- Covers a potted junction box on the back of a solar module. Silicone fills the box to 1 mm under its rim and does the sealing, so the cover only shields it from sun, knocks and fingers.
- Datum: centre of the rim, in the rim's plane. The rim is 70 × 25 mm with 8 mm corners; the walls draw in by 1° below it.
- Four catches stand outside the long walls, 18 mm either side of centre. Each is 5 mm wide and reaches 13.2 mm from the centre line. Its flat underside is 6.5 mm below the rim, and a ramp starts 4.7 mm below.
- The walls may not be pierced.
- The module's back plane is 7.2 mm above the rim, the glass 13.8 mm below.
- Pushed on once, without tools, and never reopened.
- Wind at 2400 Pa presses on it with about 4 N.
- Live parts lie beneath: it must not feed a fire.
- −40 to 85 °C outdoors, 30 years.
- 3,000,000 a year.

The cover has to hold on catches outside the wall, so it is wider than the box: 25 + 2 × (0.15 + 1.2) = 27.7 mm. That leaves 0.15 mm of clearance and 1.2 mm for a loop on each side.

Four loops, 10 mm wide and 8.5 mm long, hang from a 2 mm plate. Each has a 5.4 × 2.4 mm window, which gives the catch 0.2 mm of play all round.

To pass a catch, a loop springs out 0.43 mm. Strain at its root is about 1.5 × 1.2 × 0.43 / 6.7² = 1.7%. Flame-retardant polycarbonate takes that once with ease; a glass-filled plastic would be close to breaking.

It is injection moulded. The windows face sideways under solid material, so a slide on each long side forms them. The loops' inner faces have 1° of draft. The plate's top edge is rounded to 1.5 mm.

The part in OpenSCAD (millimetres):

```openscad
// Lid. Its loops snap over the catches outside the box, so that the wall has no opening.

$fn = 96;

BOX_L = 70;
BOX_W = 25;
BOX_R = 8;
LID_R = 1.5;
LID_T = 2;
DRAFT = 1;
// the lid's four loops
LOOP_X = 18;
LOOP_W = 10;
LOOP_T = 1.2;
LOOP_L = 8.5;
LOOP_GAP = 0.15;
PLAY = 0.2;
CATCH = 6.5;
CATCH_W = 5;
CATCH_H = 2;
LID_W = BOX_W + 2 * (LOOP_GAP + LOOP_T);
LOOP_Y = BOX_W / 2 + LOOP_GAP;
LOOP_BACK = [[LOOP_Y, 0], [LOOP_Y + LOOP_L * tan(DRAFT), -LOOP_L]];
eps = 0.01;

// One corner of the lid, with the drafted wall and the rounded top edge
module corner() {
    r = BOX_R + (LID_W - BOX_W) / 2;
    z = LID_T - LID_R;
    x = r - z * tan(DRAFT) - LID_R / cos(DRAFT);
    steps = 24;
    rotate_extrude()
        polygon(concat(
            [[0, 0], [r, 0]],
            [for (i = [0 : steps])
                let (a = DRAFT + (90 - DRAFT) * i / steps)
                [x + LID_R * cos(a), z + LID_R * sin(a)]],
            [[0, LID_T]]
        ));
}

module plate() {
    r = BOX_R + (LID_W - BOX_W) / 2;
    hull()
        for (x = [-1, 1], y = [-1, 1])
            translate([x * (BOX_L / 2 - r), y * (LID_W / 2 - r), 0])
                corner();
}

// The top of the profile reaches into the plate by eps
module loop_profile() {
    polygon(concat(LOOP_BACK, [
        [LID_W / 2, -LOOP_L],
        [LID_W / 2, 0],
        [LID_W / 2 - eps, eps],
        [LOOP_Y, eps]
    ]));
}

module loop_pair() {
    rotate([90, 0, 90])
        linear_extrude(LOOP_W, center = true) {
            loop_profile();
            mirror([1, 0]) loop_profile();
        }
}

difference() {
    union() {
        plate();
        for (x = [-LOOP_X, LOOP_X])
            translate([x, 0, 0])
                loop_pair();
    }
    for (x = [-LOOP_X, LOOP_X])
        translate([x - CATCH_W / 2 - PLAY, -LID_W / 2 - eps, -CATCH - PLAY])
            cube([CATCH_W + 2 * PLAY, LID_W + 2 * eps, CATCH_H + 2 * PLAY]);
}
```
